- Clamps an acid dispenser's valve block on a glass bottle, yet lets the block be turned by hand.
- Heights are from the bottle's rim, on the neck's axis.
- Bottle: GL45 thread, 45 x 4 mm, from 3 to 14 mm below the rim.
- Block: a flange 42 mm across and 3 mm thick lies on the rim; above it the block is 37 mm across up to 8.5 mm.
- An outer collar turns the ring. Its bore is 52.3 mm at the top and widens evenly to 52.8 mm at 19 mm below the rim, and its ceiling, 6 mm above the rim, has six slots, 4.2 mm wide and 2.2 mm deep, with side faces from 21.5 to 24.6 mm radius.
- Tightening torque is 1.5 N m.
- Acid creeps down the neck and stays in the thread.
- 3,000 a year.

Acid sits in this thread, so the ring needs a fluoropolymer, and a coarse internal thread at this volume calls for moulding. ETFE does both. An unscrewing core forms the thread.

The outside is 52 mm at the top and 52.5 mm at the foot, with the same taper as the collar's bore, leaving 0.15 mm a side all the way, and the wall outside the thread is about 3.5 mm. A 3 mm lip reaches in over the block's flange. Its 37.3 mm bore clears the block by 0.15 mm a side and overlaps the flange by 2.35 mm, so the block is held down but can turn.

Six dogs, 4 mm square and 1.8 mm high, enter the collar's slots. At 1.5 N m each takes 1,500 / (6 x 23) = 11 N, or 2 MPa on the 3 x 1.8 mm that bears on the collar. They stop 0.4 mm short of the slots' ends. A chamfer at the thread's mouth helps it start on the bottle.

The model, in FreeCAD:

```python
"""Thread ring, upright as fitted; z = 0 is 21 mm below the bottle's rim."""

import FreeCAD as App
import Part
from FreeCAD import Vector

WALL = 2
PLAY = 0.3
GL45 = (45, 4)
SEAL_DEPTH = 21
THREAD_START = 2
NUT_D, NUT_TOP, DOGS, DOG_R, DOG_W = 52, 27, 6, 22.5, 4
FLANGE_H = 3
JOURNAL_D = 37


def turned(profile):
    """Revolves (r, z) points about Z; (r, z, R) rounds a corner."""
    points = [Vector(p[0], 0, p[1]) for p in profile]
    section = Part.Face(Part.makePolygon(points + points[:1]))
    solid = section.revolve(Vector(0, 0, 0), Vector(0, 0, 1), 360)
    for r, z, radius in (p for p in profile if len(p) == 3):
        rim = [
            e for e in solid.Edges
            if isinstance(e.Curve, Part.Circle)
            and abs(e.Curve.Radius - r) < 1e-4
            and abs(e.Curve.Center.z - z) < 1e-4
        ]
        solid = solid.makeFillet(radius, rim)
    return solid


r, thread, ceiling, bore = NUT_D / 2, GL45[0] / 2, SEAL_DEPTH + FLANGE_H, (JOURNAL_D + PLAY) / 2

# GL45 cap thread; dogs take the collar's torque
piece = turned([
    (thread + 0.6, THREAD_START),
    (r + 0.25, THREAD_START),
    (r, NUT_TOP, 1.5),
    (bore, NUT_TOP),
    (bore, ceiling),
    (thread, ceiling, 0.8),
    (thread, THREAD_START + 0.6),
])
dog = Part.makeBox(DOG_W, DOG_W, WALL - 0.2, Vector(DOG_R - DOG_W / 2, -DOG_W / 2, NUT_TOP))
dogs = [dog.rotated(Vector(0, 0, 0), Vector(0, 0, 1), i * 360 / DOGS) for i in range(DOGS)]

result = piece.multiFuse(dogs).removeSplitter()
Part.show(result)
```
